The top of a robot's upper-arm cover has a slot 38 mm wide, through which a steel shaft up to 32 mm wide rises when the arm lifts sideways. Two flaps per arm, one from each edge, must keep fingers and dust out while the arm hangs, give way to the shaft, and close again. Inside, the cover is a near-cylinder about the shoulder axis, of 49 mm radius at mid-width with a 3 degree taper. It can be used from 2 to 34 mm off the arm's middle plane, and the slot is centred on its top. The robot works indoors. With two arms to a robot and 60 robots a year, 240 flaps are wanted.

The flap must fold many times and spring back, so it is EPDM, 1.5 mm thick. It must fit the cover's inside, and cured sheet bent over a form springs flat again: the lips would then stand up and leave about 3 mm between them. So the rubber is wrapped and cured on a round mandrel of 94.6 mm diameter, and the flaps are cut from that sleeve, ten to a ring.

It is 31 mm wide, to fill the usable width of the crown, and spans 34.3 degrees, about 29 mm round the curve. The first 12 degrees, some 10 mm, are the lap that is glued under the cover beside the slot. The other 19 mm or so are a free lip that reaches the slot's middle. Two facing lips leave a gap of about 1 mm there, so they do not ride over each other when they close.

The shaft pushes the lips up, and they bend at the slot's edge. There is no hinge or spring to fit.

The flaps do not keep out a finger that pushes. With rubber of 4 MPa, a lip's stiffness is 3 x 4 x 8.7 / 19³ = 0.015 N/mm, so about 0.15 N bends it 10 mm inward. The lift drive's peak of 36 N m, some 50 mm from the pivot, can then press the shaft on the finger with about 700 N. A lip that lets the shaft out cannot be made stiff enough to prevent this. So the cover's designer is asked for a warning of crushed hands (ISO 7010, W024) on each side of the slot: a yellow film triangle with sides of 25 mm, for which the 32 mm between the cover's seam and its rounded edge have room. The manual's writer is asked to say that the stop button is pressed before hands go near the slot; it cuts the lift drive and sets its brake.

Both only warn, and the need to keep fingers out stays unmet. The lead engineer must choose before the robot is used: accept the slot with these warnings, or limit the arm's lift so far that the cover's top needs no slot.

The part in CadQuery (millimetres):

```python
"""Shoulder flap. Its lap is glued under the top of the arm's cover. Two close the slot, and part as the arm lifts.

x is the axis of the flap's curve, and x = 0 its mid-width, 18 mm off the arm's middle plane. In the cover x leans 3 degrees from the shoulder axis, to follow the taper. The middle of the lap is drawn toward +z; in the cover it lies 29 degrees from the slot's middle.
"""

import math
import cadquery as cq

DRAFT = 3
WALL = 2.2
FLAP_T, FLAP_X, FLAP_ARC, FLAP_LAP, FLAP_SLIT = 1.5, (2.5, 33.5), 35, 12, 0.7  # rubber flaps over the shoulder's slot; the last three in degrees
UPPER_R = 52


def tan(degrees):
    return math.tan(math.radians(degrees))


def flap_radius():
    return UPPER_R - WALL - sum(FLAP_X) / 2 * tan(DRAFT) - 0.05


flap = (
    cq.Workplane("XZ")
    .center(0, 0)
    .moveTo(0, flap_radius() - FLAP_T / 2)
    .rect(FLAP_X[1] - FLAP_X[0], FLAP_T)
    .revolve(FLAP_ARC - FLAP_SLIT, (0, 0, 0), (1, 0, 0))
    .rotate((0, 0, 0), (1, 0, 0), -FLAP_LAP / 2)
)

result = flap
```
